We need the block that stands between an arm brace's outer plate and the patient's upper arm. Take the elbow axis as datum, measuring up the arm. The plate is 30 mm wide and ends at 138 mm. Four M5 screws come through it at 102 and 122 mm, 9 mm either side of the centre line, and reach 6 mm past its inner face. Their metal sleeves stop 1 mm short of that face, in 8.2 mm holes.

A 25 mm strap runs between plate and block, centred at 120.5 mm; the plate is relieved for it over 26 mm. The skin lies 23.5 mm inside the plate, on a curve of about 48 mm radius, behind 3 mm of foam.

When the wearer leans on the elbow's stop, 8 N m arrives here as about 70 N across the arm. Every gram is carried by a weak arm. Indoor use, with sweat. Five a year.

Five blocks a year are milled from PA6, with no tool to pay off. The block is 43 mm long and 30 wide, like the plate, so that it bears on both sides of the strap. Skin at 23.5 mm less 3 mm of foam puts the hollow's floor at 20.5 mm, with a radius of 48 + 3 = 51 mm. The block is 22 mm high, so the hollow is 1.5 mm deep.

The 70 N acts 23.5 mm below the plate: 1.6 N m over the 18 mm screw spacing is about 46 N per screw. Headed brass inserts in 6.4 mm holes, 8 mm deep, carry that, and their heads meet the sleeves.

Two crossing wells, 18 mm deep, take out about 7 g. They leave a 2.5 mm floor and about 2.5 mm of wall beside the insert holes, and the plate covers them. The top edge has a 0.5 mm chamfer, as the strap is pulled over it.

The part in FreeCAD (millimetres):

```python
"""Upper saddle. x = 0 is the elbow axis and X runs down the arm, so places up the arm are negative.
z = 0 is the plate's inner face, and Z points away from the skin."""

import math
import FreeCAD as App
import Part
from FreeCAD import Vector

EDGE = 0.5
LEAD = 0.3
UPPER_W = 30
UPPER_LEN = 138
INSERT_M5, INSERT_LEN, INSERT_HOLE = 6.4, 5.7, 8  # hole, length under the head, and depth if blind; the knurl of 7.1 melts into the wall
UPPER_WELLS = [(-133, -99, 6.5), (-116, -108, 24)]
WELL_R, WELL_FLOOR = 3.2, 3
UPPER_SCREWS = [(x, y) for x in (-122, -102) for y in (-9, 9)]
SADDLE_R = 2
UPPER_CUFF = dict(x0=-UPPER_LEN, x1=-95, wide=UPPER_W, high=22, hollow=51, floor=20.5, slope=0, screws=UPPER_SCREWS)


def drill_point(d):
    return d / 2 / math.tan(math.radians(59))


def turned(points):
    """Half section (radius, z) of a turned piece."""
    corners = [Vector(r, 0, z) for r, z in points]
    return Part.Face(Part.makePolygon(corners + corners[:1]))


def entered(d, depth):
    """A drilled hole from z = 0 down, with its point and a lead-in at its mouth."""
    half = turned([(0, 0), (d / 2 + LEAD, 0), (d / 2, -LEAD), (d / 2, -depth), (0, -depth - drill_point(d))])
    return half.revolve(Vector(0, 0, 0), Vector(0, 0, 1), 360)


def bar_outline(x0, x1, width, radius):
    y = width / 2 - radius
    centres = [(x1 - radius, y), (x0 + radius, y), (x0 + radius, -y), (x1 - radius, -y)]
    corners = []
    for i, (cx, cy) in enumerate(centres):
        angles = [math.radians(90 * i + a) for a in (0, 45, 90)]
        corners.append([Vector(cx + radius * math.cos(a), cy + radius * math.sin(a), 0) for a in angles])
    edges = []
    for i, corner in enumerate(corners):
        edges.append(Part.Arc(*corner).toShape())
        edges.append(Part.makeLine(corner[2], corners[(i + 1) % 4][0]))
    return Part.Face(Part.Wire(edges))


def hollow_axis(cuff):
    """X runs along the hollow's axis, from the saddle's front end."""
    front = App.Placement(Vector(cuff["x1"], 0, -cuff["floor"]), App.Rotation(Vector(0, 1, 0), cuff["slope"]))
    return front * App.Placement(Vector(0, 0, -cuff["hollow"]), App.Rotation())


def floor_at(cuff, x):
    return cuff["floor"] + (x - cuff["x1"]) * math.tan(math.radians(cuff["slope"]))


def insert_depth(cuff):
    """Blind in a high saddle, through a low one."""
    return INSERT_HOLE if cuff["high"] > 2 * INSERT_LEN else cuff["high"]


def well_depth(cuff, well):
    return round(floor_at(cuff, well[0]) - WELL_FLOOR)


def saddle_outline(cuff):
    return bar_outline(cuff["x0"], cuff["x1"], cuff["wide"], SADDLE_R)


cuff = UPPER_CUFF
wells = UPPER_WELLS

block = saddle_outline(cuff).extrude(Vector(0, 0, -cuff["high"]))
top_edges = [e for e in block.Edges if abs(e.CenterOfMass.z) < 1e-6]
block = block.makeChamfer(EDGE, top_edges)  # the strap is pulled over it

length = 3 * (cuff["x1"] - cuff["x0"])
hollow = Part.makeCylinder(cuff["hollow"], length, Vector(0, 0, -length / 2))
along_x = App.Placement(Vector(0, 0, 0), App.Rotation(Vector(0, 1, 0), 90))
block = block.cut(hollow.transformed((hollow_axis(cuff) * along_x).toMatrix()))

hole = entered(INSERT_M5, insert_depth(cuff))
for x, y in cuff["screws"]:
    block = block.cut(hole.translated(Vector(x, y, 0)))
for well in wells:
    block = block.cut(bar_outline(*well, WELL_R).extrude(Vector(0, 0, -well_depth(cuff, well))))

result = block.removeSplitter()
Part.show(result)
```
